- Joins a servo's first-stage wheel to its second mesh, turning freely on another gear's pin.
- Datum: lower end face, z 0.
- Pin: ground steel, 2.485 mm, with an R0.3 fillet at its upper shoulder. Nominally 2.8 mm lies between that shoulder's 4 mm thrust face and the bush flange below.
- Carries a wheel 1.0 mm wide, z 0 to 1.0, whose hole will be cut to match.
- Drives a 47-tooth wheel: module 0.3, 20°, shift -0.5, 9.0 mm away, teeth from z 1.2 to 2.6. Ratio 47:13.
- 0.09 N m at stall; 6,150 rpm unloaded, while the pin turns at 486 the same way.
- Greased for life, up to 70 °C.
- Yearly need: 1,500.

The pin leaves little metal under thirteen teeth of module 0.3. A profile shift of +0.5 raises the roots to 3.45 mm, so 0.46 mm remains round the bore.

- The bore is 2.53 mm, reamed before hardening. Its 0.045 mm of play on the pin allows for movement in the quench.
- Over the lowest 1.0 mm the teeth are turned down from 4.8 to 4.2 mm. These shortened teeth slide into the wheel and carry the torque, and the full teeth above form its shoulder.
- A length of 2.7 mm leaves 0.1 between the thrust faces and covers the driven wheel's full face.
- The upper mouth has a 0.3 mm chamfer that clears the pin's fillet.

420 stainless is turned, hobbed right through and hardened to 54 HRC. Steel on steel at this speed depends on its grease, so the bore's wear has to be tested.

The model, in FreeCAD:

```python
"""First pinion."""

import math
import FreeCAD as App
import Part
from FreeCAD import Vector


class Gear:
    def __init__(self, module, teeth, shift, thinned):
        self.module = module
        self.teeth = teeth
        self.shift = shift
        self.thinned = thinned  # its half of the mesh's backlash

    @property
    def pitch_d(self):
        return self.module * self.teeth

    @property
    def tip_d(self):
        return self.pitch_d + 2 * self.module * (1 + self.shift)

    @property
    def root_d(self):
        return self.pitch_d - 2 * self.module * (DEDENDUM - self.shift)


PRESSURE_ANGLE, DEEP_SHIFT = 20, 0.5  # the larger shift thickens the rim round the first pinion's bore
FREE = 0.02  # teeth are thinned less toward the output: with the journals' play, half a degree at the horn
DEDENDUM, HOB_TIP_R = 1.25, 0.38  # in modules
FIRST_PINION = Gear(0.3, 13, DEEP_SHIFT, FREE)
STUB_D = 4.2
GEAR_EDGE = 0.1
FIRST_WHEEL_W = 1
JOURNAL_R = 0.3
MOUTH_EDGE = JOURNAL_R  # the chamfer of each bore that a journal runs in clears its fillet
GEAR_BORE_D = 2.53  # the first gear's, on the third's long journal: too small to grind, so reamed 0.045 free before a quench in air
FLANGE_T = 0.3
THRUST_H = 0.2
END_PLAY = 0.05
WELL_Z = 28.8
OUTPUT_WHEEL_Z = 32.1
FIRST_Z = WELL_Z + FLANGE_T + END_PLAY
FIRST_TOP_Z = OUTPUT_WHEEL_Z - THRUST_H - END_PLAY
ORIGIN, UP = Vector(0, 0, 0), Vector(0, 0, 1)


def polar(r, degrees):
    return Vector(r * math.cos(math.radians(degrees)), r * math.sin(math.radians(degrees)), 0)


def half_tooth(gear, r):
    """Half the angle that an involute tooth takes at radius r."""
    alpha = math.radians(PRESSURE_ANGLE)
    here = math.acos(min(1, gear.pitch_d / 2 * math.cos(alpha) / r))
    thickness = gear.module * (math.pi / 2 + 2 * gear.shift * math.tan(alpha)) - gear.thinned
    return math.degrees(thickness / gear.pitch_d + math.tan(alpha) - alpha - math.tan(here) + here)


def root_fillet(gear):
    """(radius, angle from the middle of the gap) along the fillet that the hob's rounded tip leaves, from the root up."""
    alpha, pitch_r, tip_r = math.radians(PRESSURE_ANGLE), gear.pitch_d / 2, HOB_TIP_R * gear.module
    sunk = pitch_r - gear.root_d / 2 - tip_r
    aside = gear.module * (math.pi / 4 - DEDENDUM * math.tan(alpha)) - tip_r * (1 - math.sin(alpha)) / math.cos(alpha) + gear.thinned / 2
    points = []
    for normal in map(math.radians, (90, 65, 45, 30, PRESSURE_ANGLE)):
        ray = sunk / math.sin(normal) + tip_r
        u, v = ray * math.cos(normal), pitch_r - ray * math.sin(normal)
        points.append((math.hypot(u, v), math.degrees(math.atan2(u, v) - (sunk / math.tan(normal) - aside) / pitch_r)))
    return points


def teeth_outline(gear):
    """Involute teeth, the first on +x."""
    tip, step = gear.tip_d / 2, 360 / gear.teeth
    blend = [(r, step / 2 - angle) for r, angle in root_fillet(gear)]
    (root, at_root), foot = blend[0], blend[-1][0]
    flank = [blend[-1], *[(r, half_tooth(gear, r)) for r in (foot + (tip - foot) * part for part in (0.15, 0.4, 0.7))], (tip, half_tooth(gear, tip))]
    at_tip = flank[-1][1]
    edges = []
    for middle in (k * step for k in range(gear.teeth)):
        for side in (-1, 1):
            for curve in (blend, flank):
                spline = Part.BSplineCurve()
                spline.interpolate([polar(r, middle + side * angle) for r, angle in curve])
                edges.append(spline.toShape())
        edges.append(Part.makeCircle(tip, ORIGIN, UP, middle - at_tip, middle + at_tip))
        edges.append(Part.makeCircle(root, ORIGIN, UP, middle + at_root, middle + step - at_root))
    return Part.Face(Part.Wire(Part.sortEdges(edges)[0]))


def section(corners):
    """The half section of a turned piece, from (diameter, height) corners."""
    points = [Vector(d / 2, 0, z) for d, z in corners]
    return Part.Face(Part.makePolygon(points + points[:1]))


def stub_teeth(gear, length, stub_d, stub_l):
    """A pinion's teeth, with their stub from z = 0 up."""
    e, beyond = GEAR_EDGE, 2 * gear.tip_d
    teeth = teeth_outline(gear).extrude(UP * length)
    half = section([(stub_d - 6 * e, -e), (beyond, -e), (beyond, stub_l), (stub_d, stub_l), (stub_d, 2 * e)])
    half.rotate(ORIGIN, UP, 180 / gear.teeth)  # the seam falls in a gap between teeth
    return teeth.cut(half.revolve(ORIGIN, UP, 360))


length = FIRST_TOP_Z - FIRST_Z
pinion = stub_teeth(FIRST_PINION, length, STUB_D, FIRST_WHEEL_W)
pinion = pinion.cut(Part.makeCylinder(GEAR_BORE_D / 2, length))
mouth = [
    e for e in pinion.Edges
    if isinstance(e.Curve, Part.Circle)
    and math.isclose(e.Curve.Radius, GEAR_BORE_D / 2, abs_tol=1e-6)
    and e.CenterOfMass.z > length / 2
]
pinion = pinion.makeChamfer(MOUTH_EDGE, mouth)

result = pinion
Part.show(result)
```
